A palletizing robot stands on a steel table. Fitters reach a hose and a cable seal inside the robot's base through a round hole in the table top. Between services the hole has to be shut from below.

- Hole: 200 mm across, in a flat plate 25 mm thick.
- The plate's underside has four M6 threads, 12 mm deep, equally spaced on a 226 mm circle about the hole's centre.
- Keeps out hands and board dust. It need not be watertight.
- Carries only itself and a dropped tool.
- One person, lying under the table, must be able to hold it up while fixing it.
- Dry packing hall, with occasional rinsing.
- 300 a year.

This is a lid with next to no load, so I keep it to one flat laser-cut disc of S235, painted against rinse water. At 250 mm it overlaps the 200 mm hole by 25 mm all round. That leaves nearly 9 mm of metal outside each screw hole and nearly 10 mm between the screw holes and the opening.

At 3 mm thick it weighs about 1.2 kg, which one hand can hold up while the other starts a screw. The four holes are 6.6 mm on the 226 mm circle, which gives the M6 screws some play when they are started from below. No bend, rim or gasket is needed, because the disc lies flat on the plate and only dust has to stay out.

CAD program (CadQuery, mm):

```python
"""Hand hole cover."""

import cadquery as cq

CLEAR = {3: 3.4, 4: 4.5, 5: 5.5, 6: 6.6, 8: 9, 10: 11, 12: 13.5, 16: 17.5, 20: 22}

HAND_COVER = (250, 3)

result = (
    cq.Workplane("XY")
    .circle(HAND_COVER[0] / 2)
    .extrude(-HAND_COVER[1])
    .polarArray(226 / 2, 0, 360, 4)
    .circle(CLEAR[6] / 2)
    .cutThruAll()
)
```
